- Links the rod of an air cylinder to the flank of a machine's vertical ram, so that the cylinder carries part of the ram's weight.
- Datum: the ram's flank, level with the rod's shoulder.
- Rod: vertical, 110 out from the flank, M16 x 1.5. Its thread reaches 34 below the shoulder and takes a nut 14.8 high.
- Flank: steel tube wall, 8 thick, reachable from outside only. M8 x 20 screws are to be used; the wall is free for 95 below the datum.
- Load: 1.5 to 1.7 kN upward all the time, 2.25 kN if the air reaches its safety valve's 8 bar.
- It must come off when the cylinder is replaced.
- 60 a year, for left and right.

The rod pulls up, 110 away from the wall, so the part needs one leg under the rod's shoulder and one against the ram. Steel angle, 130 x 90 x 12, has both. A 70 mm length is sawn off and drilled; there is no weld to fatigue, and the piece is symmetrical, so it fits either side.

At 8 bar the level leg bends at its root: 2250 x 98 / (70 x 12² / 6) = 131 MPa, against 235 for S235.

The other leg hangs down. The pull presses the heel against the ram and tries to lift the leg's lower end, so the two M8 screws sit 35 and 70 below the heel. The lower one then takes about 2.8 kN. Through 12 mm of leg, a 20 mm screw fills the 8 mm wall exactly.

The rod's hole is 17.5, which lets the rod find its own line.

The model, in CadQuery:

```python
"""Rod lug, drawn upside down: y points away from the ram's flank, and z down from the rod's shoulder."""

import cadquery as cq

CLEAR = {3: 3.4, 4: 4.5, 5: 5.5, 6: 6.6, 8: 9, 10: 11, 12: 13.5, 16: 17.5, 20: 22}  # ISO 273, medium
CYLINDER_X = 285
LUG_ANGLE = (130, 90, 12)
LUG_L = 70
LUG_SCREWS = (35, 70)
RAM = (350, 350, 8)


def angle_bar(section, length):
    """An angle along x with its heel on that axis and its legs along y and z."""
    w, h, wall = section
    return (
        cq.Workplane("YZ")
        .polyline([(0, 0), (w, 0), (w, wall), (wall, wall), (wall, h), (0, h)])
        .close()
        .extrude(length / 2, both=True)
    )


wall = LUG_ANGLE[2]

rod = (
    cq.Workplane("XY")
    .center(0, CYLINDER_X - RAM[0] / 2)
    .circle(CLEAR[16] / 2)
    .extrude(wall)
)
screws = (
    cq.Workplane("XZ")
    .pushPoints([(0, z) for z in LUG_SCREWS])
    .circle(CLEAR[8] / 2)
    .extrude(-wall)
)

result = angle_bar(LUG_ANGLE, LUG_L).cut(rod).cut(screws)
```
